This cover closes the lower end of an electric aircraft motor's bearing seat and carries the board that reads the shaft's angle. Heights are from the seat's mouth, positive inwards. The seat is 90 mm in bore, and the outer ring of the first bearing starts at +10; the cover must clamp it. A locknut and its tab washer, 74 mm across, turn inside and reach down to -2.3. The shaft ends at -3, but a 12 mm stub goes on, with a magnet whose face is at -11.5. The board's sensor chip is 1.2 mm high and must face that magnet across 1.3 mm. Four M5 × 25 screws hold the cover on a 110 mm circle, in threads 13 mm deep, and two M3 hold the board on 52 mm. Some motors push towards the cover with 2.5 kN. 650 a year.

The magnet gap sets the main height: with the chip 1.2 mm high and 1.3 away, the board must lie at -14. So the cover's outer face is there, with a recess 42 mm wide and 2.5 deep for the chip.

All the main features are round about one axis, so it is turned from 7075-T6 bar in two set-ups, then drilled and anodised. A spigot of 89.9 mm reaches up to the bearing's outer ring. Its 80 mm bore clears the washer by 3 mm all round.

The flange, 124 mm across, stops 0.5 mm short of the motor's face. Without that gap the screws could pull the cover against the motor and leave the bearing loose. The push of 2.5 kN adds 625 N to each M5.

The floor is 8 mm thick, which gives the M3 screws full threads, and a 14 mm hole lets the stub through.

CAD program (build123d, mm):

```python
"""Bearing cover."""

import math
from functools import cache
from typing import NamedTuple
from build123d import *

BEARING = (50, 90, 20)  # ISO 15, 7210
BEARING_Z = 10
BEARING_SHOULDER = 80
COVER_NIP = 0.5
STUB_D = 12
COVER_D, COVER_CIRCLE, COVER_FLOOR, COVER_WALL, COVER_RELIEF, CHIP_ROOM = 124, 110, -14, 8, 42, 2.5  # the encoder's chip faces the magnet, 1.3 away
BOARD_CIRCLE = 52
Z = Vector(0, 0, 1)
TAP_DRILL = {3: 2.5, 4: 3.3, 5: 4.2, 6: 5, 8: 6.8, 10: 8.5, 12: 10.2, 16: 14}
CLEARANCE = {3: 3.2, 4: 4.5, 5: 5.5, 6: 6.6, 8: 8.5, 10: 10.5, 12: 13, 16: 17}


def rod(diameter, start, way, length):
    return Solid.make_cylinder(diameter / 2, length, Plane(start, z_dir=way))


def circle_of(count, diameter, start=0.5):
    return [(diameter / 2 * math.cos(turn), diameter / 2 * math.sin(turn)) for turn in (2 * math.pi * (k + start) / count for k in range(count))]


class Drilled(NamedTuple):
    """A drilled hole, tapped as deep as thread, and countersunk as wide as sink."""

    at: Vector
    along: Vector
    d: float
    depth: float
    thread: float = 0
    sink: float = 0

    def cutters(self):
        at, along = Vector(self.at), Vector(self.along)
        blind = [rod(TAP_DRILL[self.d], at, along, self.depth)] if 0 < self.thread < self.depth else []
        cone = [Solid.make_cone(self.sink / 2 + 1, 0, self.sink / 2 + 1, Plane(at - along, z_dir=along))] if self.sink else []
        return [rod(self.d, at - along, along, (self.thread or self.depth) + 1), *blind, *cone]


def drilled(holes):
    return [cutter for hole in holes for cutter in hole.cutters()]


def turned(*points):
    """A body of revolution about z from its outline of (radius, z)."""
    with BuildPart() as body:
        with BuildSketch(Plane.XZ):
            Polygon(*points, align=None)
        revolve(axis=Axis.Z)
    return body.part


COVER_SPIGOT, COVER_PORT = BEARING[1] / 2 - 0.05, STUB_D / 2 + 1
COVER_OUTSIDE = [(COVER_SPIGOT - 0.5, BEARING_Z), (COVER_SPIGOT, BEARING_Z - 0.5), (COVER_SPIGOT, -COVER_NIP), (COVER_D / 2, -COVER_NIP), (COVER_D / 2, COVER_FLOOR)]
COVER_INSIDE = [(COVER_RELIEF / 2, COVER_FLOOR), (COVER_RELIEF / 2, COVER_FLOOR + CHIP_ROOM), (COVER_PORT, COVER_FLOOR + CHIP_ROOM), (COVER_PORT, COVER_FLOOR + COVER_WALL),
                (BEARING_SHOULDER / 2, COVER_FLOOR + COVER_WALL), (BEARING_SHOULDER / 2, BEARING_Z)]
BOARD_SCREWS = circle_of(2, BOARD_CIRCLE, 0)
COVER_DRILLING = [Drilled((*spot, COVER_FLOOR), Z, CLEARANCE[5], -COVER_FLOOR) for spot in circle_of(4, COVER_CIRCLE, 0)] + [Drilled((*spot, COVER_FLOOR), Z, 3, COVER_WALL, COVER_WALL) for spot in BOARD_SCREWS]


@cache
def make_bearing_cover():
    with BuildPart() as cover:
        add(turned(*COVER_OUTSIDE, *COVER_INSIDE))
        add(drilled(COVER_DRILLING), mode=Mode.SUBTRACT)
    return cover.part


result = make_bearing_cover()
```
